Background: in a toy robot on an 8 mm grid, one piece on each side ties the upright that carries the controller to the deck, and also carries two posable arms.

From the lowest, foremost crosswise pin as datum (u to the rear, v up, in mm):
- The upright lies alongside, its centre plane 8 mm inboard. Pins from it arrive crosswise at (0, 0), (16, 0) and (0, 16).
- The deck beam lies below, its top face at v = -4.1, with upright 4.9 mm holes at u = 0 and 16.
- The upper arm lies in front, centre plane at u = -8, and turns about v = 16.
- The lower arm lies in the same plane and hangs on a separate standard pin at v = 8.
- Every hole takes standard pins: 4.9 mm, counterbores 6.2 × 0.8 mm.
- The controller, about 70 g, rests on two such pieces and is pulled off by hand, at no more than 20 N a pin.
- Arms stay where they are set.
- 60,000 a year.

Three directions meet here: pins from the side, a deck below and arms in front. Loose pins for deck and upper arm would be more pieces for a child to lose, so the connector grows its own. Their prongs must spring, which settles acetal for the whole piece.

It is an L of three crosswise eyes, 7.8 mm in diameter and 16 mm apart. Two pins point down into the deck beam and two point forward; the upper one carries the upper arm. All four have 4.8 mm shanks, 5.1 mm ribs, lips and a 3 mm bore, so they click in and hold by friction. Between each pair of pins a hole runs parallel to them, and the forward one takes the lower arm's pin.

A 7.6 mm barrel round each of these holes takes up most of the room between the eyes; beside it the L thins to a web 4 mm thick, to save material and cooling time. All four pins lie in one plane, so the mould parts through them, and two slides bore the pins and the holes between them.

CAD program (FreeCAD, mm):

```python
"""Corner connector."""

import math
import FreeCAD as App
import Part
from FreeCAD import Vector

PITCH = 8
BEAM_W, BEAM_T = 7.8, 7.8
HOLE_D, HOLE_LAND = 4.9, 3.2
SEAT_DEPTH = 0.8  # counterbore for collars and lips
PLAIN_SEAT_D = 6.2
RING_D = 7.1  # neck that joins a pin to its eye
MID_WEB = 2.0
WEB_CORNER_R = 0.001  # inner corner of the web: all but sharp at the parting, and opened to an arc by the draft
DRAFT = 1
END_PLAY, CLEAR = 0.1, 0.2  # between faces that run on each other, and round what is only laid in
SLIT = 1.0
PIN_D, PIN_BORE = 4.7, 3.0
FRICTION_D, PIN_RIB_W, PIN_RIB_L = 4.8, 2, 2  # shank and ribs of a friction pin
SPRUNG_D = 5.1  # over the ribs: those on the prongs are drawn unsprung
COLLAR_D, COLLAR_T = 5.6, 1.5
LIP, LIP_AT, FRICTION_LIP_T = 0.35, 7.35, 0.5  # height, place and length
LIP_LAND, LIP_LEAD, LIP_RELEASE = 0.05, 40, 45  # ramps both ways: a pin clicks in, and pulls out, with 10 to 15 N
PRONG, WAIST, PRONG_TIP = 6.8, 1.9, 1.4  # length of the slot, and its width behind the tip, which makes the prongs soft
GRIP = BEAM_T - 2 * SEAT_DEPTH  # length of a hole between its counterbores

X, Y, Z = Vector(1, 0, 0), Vector(0, 1, 0), Vector(0, 0, 1)


def pin_hole():
    """The room of a pin hole along Z, with a counterbore on each side; two core pins meet in its gripping land, and have draft behind it."""
    slope = math.tan(math.radians(2 * DRAFT))
    upper = [
        (HOLE_D / 2, HOLE_LAND / 2),
        (HOLE_D / 2 + (GRIP - HOLE_LAND) / 2 * slope, GRIP / 2),
        (PLAIN_SEAT_D / 2 - (PITCH - GRIP) / 2 * slope, GRIP / 2),
        (PLAIN_SEAT_D / 2, PITCH / 2),
        (0, PITCH / 2),
    ]
    lower = [(r, -z) for r, z in reversed(upper)]
    points = [Vector(r, 0, z) for r, z in lower + upper]
    profile = Part.Face(Part.makePolygon(points + points[:1]))
    return profile.revolve(Vector(), Z, 360)


def level_hole(at, out):
    """A pin hole that one side core forms, open at its inner end."""
    bore = Part.makeCylinder(HOLE_D / 2, PITCH, at - out * (PITCH / 2), out)
    seat = Part.makeCylinder(PLAIN_SEAT_D / 2, (PITCH - GRIP) / 2, at + out * (GRIP / 2), out)
    return bore.fuse(seat)


def outline(z, inset):
    """The edge of the web along the three eyes, at that height; its ends lie inside the eyes."""
    w = (GRIP - CLEAR) / 2 - inset
    r = WEB_CORNER_R + inset
    c = w + r
    far = 2 * PITCH
    points = [(w, c), (w, far), (-w, far), (-w, 0), (0, -w), (far, -w), (far, w), (c, w)]
    sides = Part.makePolygon([Vector(x, y, z) for x, y in points])
    m = c - r * math.sqrt(0.5)
    corner = Part.Arc(Vector(c, w, z), Vector(m, m, z), Vector(w, c, z)).toShape()
    return Part.Wire(sides.Edges + [corner])


def slot(half, r):
    """A round-ended outline along X, with the centres of its ends at -half and half."""
    return Part.Wire([
        Part.Arc(Vector(half, -r, 0), Vector(half + r, 0, 0), Vector(half, r, 0)).toShape(),
        Part.LineSegment(Vector(half, r, 0), Vector(-half, r, 0)).toShape(),
        Part.Arc(Vector(-half, r, 0), Vector(-half - r, 0, 0), Vector(-half, -r, 0)).toShape(),
        Part.LineSegment(Vector(-half, -r, 0), Vector(half, -r, 0)).toShape(),
    ])


def pin_end():
    """A pin along +X from the plane between two beams, with a lip on each prong."""
    shank = Part.makeCylinder(FRICTION_D / 2, LIP_AT, Vector(), X)
    start = LIP_AT - PIN_RIB_L
    ribs = Part.makeCylinder(SPRUNG_D / 2, PIN_RIB_L, Vector(start, 0, 0), X).common(
        Part.makeBox(PIN_RIB_L, 2 * SPRUNG_D, PIN_RIB_W, Vector(start, -SPRUNG_D, -PIN_RIB_W / 2)))
    lead = (FRICTION_LIP_T - LIP_LAND) * math.tan(math.radians(LIP_LEAD))
    release = LIP * math.tan(math.radians(LIP_RELEASE))
    sections = []
    for x, inset in [(LIP_AT - LIP, release), (LIP_AT, 0), (LIP_AT + LIP_LAND, 0), (LIP_AT + FRICTION_LIP_T, lead)]:
        section = slot(LIP, PIN_D / 2 - inset)
        # X of the outline to Y, its Y to Z
        place = App.Placement(Vector(x, 0, 0), App.Rotation(Vector(1, 1, 1), 120))
        sections.append(section.transformed(place.toMatrix()))
    lips = Part.makeLoft(sections, True, True)
    return shank.multiFuse([ribs, lips]).removeSplitter()


def pin_core(start=0):
    """Slot and bore of that pin."""
    tip = PITCH
    slit = Part.makeBox(PRONG, SLIT, PITCH, Vector(tip - PRONG / 2, -SLIT / 2, -PITCH / 2))
    waist = Part.Face(slot((PRONG - PRONG_TIP - WAIST) / 2, WAIST / 2)).extrude(Vector(0, 0, PITCH))
    waist.translate(Vector(tip - (PRONG + PRONG_TIP) / 2, 0, -PITCH / 2))
    bore = Part.makeCylinder(PIN_BORE / 2, tip + PRONG - start, Vector(start, 0, 0), X)
    return [slit, waist, bore]


def eye():
    top_r = BEAM_W / 2 - BEAM_T / 2 * math.tan(math.radians(DRAFT))
    upper = Part.makeCone(BEAM_W / 2, top_r, BEAM_T / 2)
    return upper.fuse(upper.mirror(Vector(), Z))


def corner_pins():
    """Roots of the corner connector's four pins, with their X outward."""
    return ([App.Placement(Vector(k * PITCH, -PITCH / 2, 0), App.Rotation(Z, -90)) for k in (0, 2)]
            + [App.Placement(Vector(-PITCH / 2, k * PITCH, 0), App.Rotation(Z, 180)) for k in (0, 2)])


def corner_holes():
    """Its two holes that lie along the pins, each with its outward direction."""
    return [(Vector(PITCH, 0, 0), Vector(0, -1, 0)), (Vector(0, PITCH, 0), Vector(-1, 0, 0))]


eyes = [Vector(2 * PITCH, 0, 0), Vector(0, 0, 0), Vector(0, 2 * PITCH, 0)]
solids = [eye().translated(at) for at in eyes]

web = Part.makeLoft([outline(0, 0), outline(MID_WEB, MID_WEB * math.tan(math.radians(DRAFT)))], True, True)
solids += [web, web.mirror(Vector(), Z)]

for at, out in corner_holes():
    solids.append(Part.makeCylinder((BEAM_W - CLEAR) / 2, BEAM_T - SEAT_DEPTH, at - out * (GRIP / 2), out))

part = solids[0].multiFuse(solids[1:]).removeSplitter()
for at, out in corner_holes():
    part = part.cut(level_hole(at, out))

ring = Part.makeCylinder(RING_D / 2, PITCH / 4 - END_PLAY, Vector(-PITCH / 4, 0, 0), X)
collar = Part.makeCylinder(COLLAR_D / 2, COLLAR_T, Vector(-COLLAR_T / 2, 0, 0), X)
pin = ring.multiFuse([collar, pin_end()]).removeSplitter()
for room in pin_core(start=END_PLAY):
    pin = pin.cut(room)

part = part.multiFuse([pin.transformed(root.toMatrix()) for root in corner_pins()]).removeSplitter()
for at in eyes:
    part = part.cut(pin_hole().translated(at))

result = part.removeSplitter()
Part.show(result)
```
